- Last gear and output shaft of a servo in one: 1.99 N m at stall, 375 degrees/s, 100 N sideways from the arm.
- Datum: its underside, z up.
- Driven by a hardened pinion, 11 teeth, module 0.5, 20 degrees, shift +0.5, 11.25 mm away, z 2.5 to 7.15. Reduction 3.1. Room round the teeth: 17.7 mm across.
- A 14.4 mm wheel on the pinion's axis turns above z 7.15.
- Lower bearing, 6 x 10 x 2.5 mm, z 0 to 2.5, on a fixed inner boss. Upper bearing, same size, z 10.5 to 13, in a fixed housing.
- A plastic fork, 4 mm square and 4.8 mm long, must turn with the gear above the lower bearing. It grips a sensor shaft from below.
- A 2.5 x 6 mm steel pin stands 3 mm proud at radius 5.5 and takes 362 N at the end stops.
- Arms: 25-tooth spline, 5.9 mm, exposed z 14 to 18.1, M3 screw.
- 100,000 a year.

Teeth, spline and a blind square socket would each need their own cutting tool in bar stock. Pressing and sintering forms all three at once, and 100,000 a year pays for the die. Turning and grinding then finish the journal and bearing seat.

- 34 teeth, 4 mm wide, take 1.99 N m / 8.5 mm = 234 N. Only the toothed rim is induction hardened, so spline and thread stay tough. Tips are cut to 17.4 mm, 0.15 mm inside the room.
- The lower bearing sits in a 12 mm hub under the teeth. A relief 0.3 mm deep keeps the gear off its inner ring.
- A 7 mm collar meets the upper bearing with 0.25 mm of end play, and a 5.99 mm journal passes through it.
- The spline's root is 5.25 mm round a 3 mm thread, which gives 78 MPa in torsion at stall.
- The screw's drilling ends 3.5 mm above the socket.
- The stop pin's hole is 3 mm deep with 0.03 mm of play for retaining compound. A press fit would strain the rim.

CAD program (build123d, mm):

```python
"""Output gear."""

import math
from collections import namedtuple
from build123d import *

BOTTOM_H, SHELL_H, DECK_H = 5.5, 15, 6.2
SKIN = 0.8
LEAD_IN = 0.3
Mesh = namedtuple("Mesh", "module pinion wheel shift face backlash topped", defaults=[0])
Form = namedtuple("Form", "module teeth shift thinned")
HARD_TOPPED = 0.1  # in modules: a case-hardened pinion needs a land wide enough not to chip
MESH_0 = Mesh(0.3, 9, 47, 0.4, 1, 0.08)
MESH_1 = Mesh(0.3, 11, 49, 0.45, 1.8, 0.05)
MESH_3 = Mesh(0.5, 11, 34, 0.5, 4, 0.04, HARD_TOPPED)  # the driving pinion and this gear
PRESSURE_ANGLE, PINION_THINNED, ROOT_ROUND = 20, 0.02, 0.3  # the wheels take the rest of the backlash; ROOT_ROUND is in modules
END_PLAY, THRUST_PLAY, SHAFT_PLAY = 0.15, 0.05, 0.25  # along the axis: of the other gears each way, between two that share a pin, and of this gear upward
GEAR_GAP = 0.55
BUSH_L = 2
EDGE = 0.15  # lead-in of small turned pieces
SPLINE_D, SPLINE_ROOT_D, SPLINE_TEETH, SPLINE_LAND = 5.9, 5.25, 25, 0.1
SPLINE_PROUD, SPLINE_CHAMFER = 4.1, 0.45
HORN_THREAD, HORN_SINK = 3, 3.6
HORN_THREAD_L, HORN_DRILL, HORN_DRILL_L = 5, 2.5, 7
BEARING_D, BEARING_OD, BEARING_W = 6, 10, 2.5  # MR106, open
SEAT_PRESS = 0.01
JOURNAL_PLAY = 0.01
COLLAR_D, COLLAR_R, HUB_D, HUB_L, RELIEF_D, RELIEF_L = 7, 0.5, 12, 2.5, 8.4, 0.3
OUTPUT_TIP_D = 17.4  # tips a little short, to clear the room round them
SOCKET_W, SOCKET_R, SOCKET_DEPTH = 4, 0.5, 4.8  # square, for the coupler
STOP_R = 5.5
STOP_PIN_D = 2.5
STOP_PIN_IN = 3
STOP_PLAY = 0.03
RELIEF_H = 1.1
MOTOR_SEAT_H = 0.4
BOSS_WALL = 1
CAP_H = 12.5
CASE_SCREW = (2, 30, 3.3, 1.5)
Z_BOTTOM = CASE_SCREW[3] - RELIEF_H
Z_SHELL = Z_BOTTOM + BOTTOM_H
Z_DECK = Z_SHELL + SHELL_H
Z_COVER = Z_DECK + DECK_H
Z_MOTOR = Z_DECK + MOTOR_SEAT_H
Z_LOWER_BUSH = Z_MOTOR + SKIN
Z_GEAR_1 = Z_LOWER_BUSH + BUSH_L + END_PLAY - THRUST_PLAY
Z_GEAR_2 = Z_GEAR_1 + MESH_0.face + GEAR_GAP
Z_GEAR_3 = Z_GEAR_2 + MESH_1.face + GEAR_GAP
Z_OUTPUT = Z_GEAR_3 - HUB_L
Z_UPPER_BEARING = Z_COVER + CAP_H - BOSS_WALL - BEARING_W
Z_SPLINE_TOP = Z_COVER + CAP_H + SPLINE_PROUD
OUTPUT_L = Z_SPLINE_TOP - Z_OUTPUT
COLLAR_H = Z_UPPER_BEARING - SHAFT_PLAY - Z_OUTPUT
SPLINE_H = COLLAR_H + BEARING_W
HANG = (Align.CENTER, Align.CENTER, Align.MAX)


def up(z):
    return Plane.XY.offset(z)


def tip_d(form):
    return form.module * (form.teeth + 2 + 2 * form.shift)


def root_d(form):
    return form.module * (form.teeth - 2.5 + 2 * form.shift)


def wheel_form(mesh):
    return Form(mesh.module, mesh.wheel, -mesh.shift, mesh.backlash - PINION_THINNED)


def spur(form, across=None, root_play=0):
    """Outline of an involute gear with round roots and a tooth on +x; across cuts the tips back to that diameter."""
    module, teeth, shift, thinned = form
    alpha, pitch_r = math.radians(PRESSURE_ANGLE), module * teeth / 2
    base_r, root_r = pitch_r * math.cos(alpha), (root_d(form) + root_play) / 2
    tip_r = (across or tip_d(form)) / 2
    thickness = module * (math.pi / 2 + 2 * shift * math.tan(alpha)) - thinned

    def flank(r, side):
        roll = math.acos(min(base_r / r, 1))
        half = thickness / (2 * pitch_r) + (math.tan(alpha) - alpha) - (math.tan(roll) - roll)
        return Vector(r, 0).rotate(Axis.Z, side * math.degrees(half))

    foot_r, pitch = root_d(form) / 2 + ROOT_ROUND * module, 360 / teeth
    radii = (foot_r, (foot_r + tip_r) / 2, tip_r)
    arcs = [[flank(r, -1) for r in radii],
            [flank(tip_r, -1), Vector(tip_r, 0), flank(tip_r, 1)],
            [flank(r, 1) for r in reversed(radii)],
            [flank(foot_r, 1), Vector(root_r, 0).rotate(Axis.Z, pitch / 2), flank(foot_r, -1).rotate(Axis.Z, pitch)]]
    return Face(Wire([Edge.make_three_point_arc(*(p.rotate(Axis.Z, k * pitch) for p in arc)) for k in range(teeth) for arc in arcs]))


def serration():
    """Corners of the 25T spline: straight flanks between narrow lands."""
    corners = []
    for k in range(SPLINE_TEETH):
        for across, middle in ((SPLINE_D, k), (SPLINE_ROOT_D, k + 0.5)):
            corners += [Vector(across / 2, side * SPLINE_LAND / 2).rotate(Axis.Z, middle * 360 / SPLINE_TEETH) for side in (-1, 1)]
    return [(p.X, p.Y) for p in corners]


def half_section(points):
    """Half of a turned piece's section, from (radius, height) corners."""
    with BuildSketch(Plane.XZ) as section:
        Polygon(*points, align=None)
    return section.sketch


journal_r, spline_r, gear_top = (BEARING_D - JOURNAL_PLAY) / 2, SPLINE_D / 2, HUB_L + MESH_3.face
seat_r = (BEARING_OD - SEAT_PRESS) / 2
with BuildPart() as gear:
    with BuildSketch(up(SPLINE_H)):
        Polygon(*serration(), align=None)
    extrude(amount=OUTPUT_L - SPLINE_H)
    revolve(half_section([(spline_r + EDGE, OUTPUT_L - SPLINE_CHAMFER - EDGE), (spline_r + EDGE, OUTPUT_L), (spline_r - SPLINE_CHAMFER, OUTPUT_L)]), Axis.Z, mode=Mode.SUBTRACT)
    with BuildSketch(up(HUB_L)):
        add(spur(wheel_form(MESH_3), across=OUTPUT_TIP_D))
    extrude(amount=MESH_3.face)
    revolve(half_section([(0, 0), (HUB_D / 2 - EDGE, 0), (HUB_D / 2, EDGE), (HUB_D / 2, gear_top), (COLLAR_D / 2, gear_top), (COLLAR_D / 2, COLLAR_H),
                          (journal_r, COLLAR_H), (journal_r, SPLINE_H), (0, SPLINE_H)]), Axis.Z)
    fillet([e for e in gear.edges().filter_by(GeomType.CIRCLE).filter_by_position(Axis.Z, gear_top - EDGE, gear_top + EDGE) if e.is_closed and e.radius < HUB_D / 2], COLLAR_R)
    # seat of the lower bearing, relieved over its inner ring
    revolve(half_section([(0, 0), (seat_r + LEAD_IN, 0), (seat_r, LEAD_IN), (seat_r, BEARING_W), (RELIEF_D / 2, BEARING_W),
                          (RELIEF_D / 2, BEARING_W + RELIEF_L), (0, BEARING_W + RELIEF_L)]), Axis.Z, mode=Mode.SUBTRACT)
    with BuildSketch(up(BEARING_W + RELIEF_L)):
        RectangleRounded(SOCKET_W, SOCKET_W, SOCKET_R)
    extrude(amount=SOCKET_DEPTH, mode=Mode.SUBTRACT)
    with Locations((0, 0, OUTPUT_L)):
        CounterSinkHole(HORN_THREAD / 2, HORN_SINK / 2, HORN_THREAD_L, counter_sink_angle=90)
        Cylinder(HORN_DRILL / 2, HORN_DRILL_L, align=HANG, mode=Mode.SUBTRACT)
    with Locations((0, -STOP_R, gear_top)):
        Cylinder((STOP_PIN_D + STOP_PLAY) / 2, STOP_PIN_IN, align=HANG, mode=Mode.SUBTRACT)

result = gear.part
```
